A hub joins a flat track sprocket to its drive shaft and holds it in line with the track. The shaft is 39.98 mm in diameter, with a 12 mm wide, 80 mm long key that stands 3 mm proud, centred on the sprocket's middle plane. The sprocket is 20 mm thick with a 62 mm bore and six 11 mm holes on an 82 mm circle. Bearing plates stand 46 mm to each side of the middle plane, and the track's guide teeth pass at 70 mm radius. Torque reaches 410 N m and reverses often, so no play may remain on the shaft, and the sprocket's sideways position is set at assembly. Mud reaches everything. The yearly need is 2,000.

Torque through the key sets the length. At 20 mm radius 410 N m is 20.5 kN, and on 3 mm of height and the key's 68 mm of straight side that presses with 100 MPa. C45 bears it. The hub is therefore 88 mm long, covering the whole key and leaving 2 mm to each bearing plate.

It is turned from bar, with a 61.96 mm pilot that goes right through the sprocket and a 102 mm flange, 18 mm thick, against the sprocket's side. Six M10 threads in the flange take the screws, and the flange stays well inside the guide teeth. The keyway is broached through the full length.

Two M10 set screws enter through the flange's rim, one on the key and one on the shaft at 120°. They take out the play that reversing would hammer, and fix the sideways position. They sit midway between the sprocket's screws.

The part in build123d (millimetres):

```python
"""Sprocket hub."""

import math
from build123d import *

SPROCKET_T = 20
HUB_D, HUB_L, HUB_FLANGE_D, HUB_FLANGE_T, HUB_PCD, HUB_SCREWS = 62, 88, 102, 18, 82, 6
HUB_GRUB, HUB_GRUB_ANGLES = (10, 25), (0, 120)  # one bears on the key and one on the shaft, which takes the play out of both
SHAFT_D = 40
KEY_RISE = 3.3
SPROCKET_KEY = (80, 12)
BORE_LEAD = 0.5
UP = (Align.CENTER, Align.CENTER, Align.MIN)


def half_section(points, blends=(), radius=0):
    """A section for revolving about Z, from (radius, z) points; the points numbered in blends are rounded."""
    with BuildSketch(Plane.XZ, mode=Mode.PRIVATE) as section:
        Polygon(*points, align=None)
        if blends:
            fillet([section.vertices().sort_by_distance((*points[k], 0))[0] for k in blends], radius)
    return section.sketch


def ring_of(count, pcd, start=0.0):
    return [(pcd / 2 * math.cos(a), pcd / 2 * math.sin(a)) for a in (math.radians(start + 360 * k / count) for k in range(count))]


HUB_HOLES = ring_of(HUB_SCREWS, HUB_PCD, 180 / HUB_SCREWS)


def keyed_bore(d, length, key_w):
    """A bore with its lead-ins and keyway, centred on z = 0."""
    r, z = d / 2, length / 2
    with BuildPart(mode=Mode.PRIVATE) as bore:
        revolve(half_section([(0, -z), (r + BORE_LEAD, -z), (r, BORE_LEAD - z), (r, z - BORE_LEAD), (r + BORE_LEAD, z), (0, z)]), Axis.Z)
        Box(r + KEY_RISE, key_w, length, align=(Align.MIN, Align.CENTER, Align.CENTER))
    return bore.part


HUB_PILOT_R, HUB_FLANGE_Z = HUB_D / 2 - 0.02, SPROCKET_T / 2 + HUB_FLANGE_T
HUB_OUTSIDE = [(HUB_PILOT_R - 1, -HUB_L / 2), (HUB_PILOT_R, 1 - HUB_L / 2), (HUB_PILOT_R, SPROCKET_T / 2), (HUB_FLANGE_D / 2 - 0.5, SPROCKET_T / 2),
               (HUB_FLANGE_D / 2, SPROCKET_T / 2 + 0.5), (HUB_FLANGE_D / 2, HUB_FLANGE_Z - 0.5), (HUB_FLANGE_D / 2 - 0.5, HUB_FLANGE_Z),
               (HUB_D / 2, HUB_FLANGE_Z), (HUB_D / 2, HUB_L / 2 - 1), (HUB_D / 2 - 1, HUB_L / 2)]
HUB_GRUB_Z = HUB_FLANGE_Z - HUB_FLANGE_T / 2


def radial(angle, r, z):
    """z points away from the axis."""
    return Rot(0, 0, angle) * Pos(r, 0, z) * Rot(0, 90, 0)


with BuildPart() as hub:
    revolve(half_section([(0, -HUB_L / 2), *HUB_OUTSIDE, (0, HUB_L / 2)]), Axis.Z)
    add(keyed_bore(SHAFT_D, HUB_L, SPROCKET_KEY[1]), mode=Mode.SUBTRACT)
    with Locations(*HUB_HOLES):
        Hole(10 / 2)
    with Locations(*[radial(angle, 0, HUB_GRUB_Z) for angle in HUB_GRUB_ANGLES]):
        Cylinder(HUB_GRUB[0] / 2, HUB_FLANGE_D, align=UP, mode=Mode.SUBTRACT)

result = hub.part
```
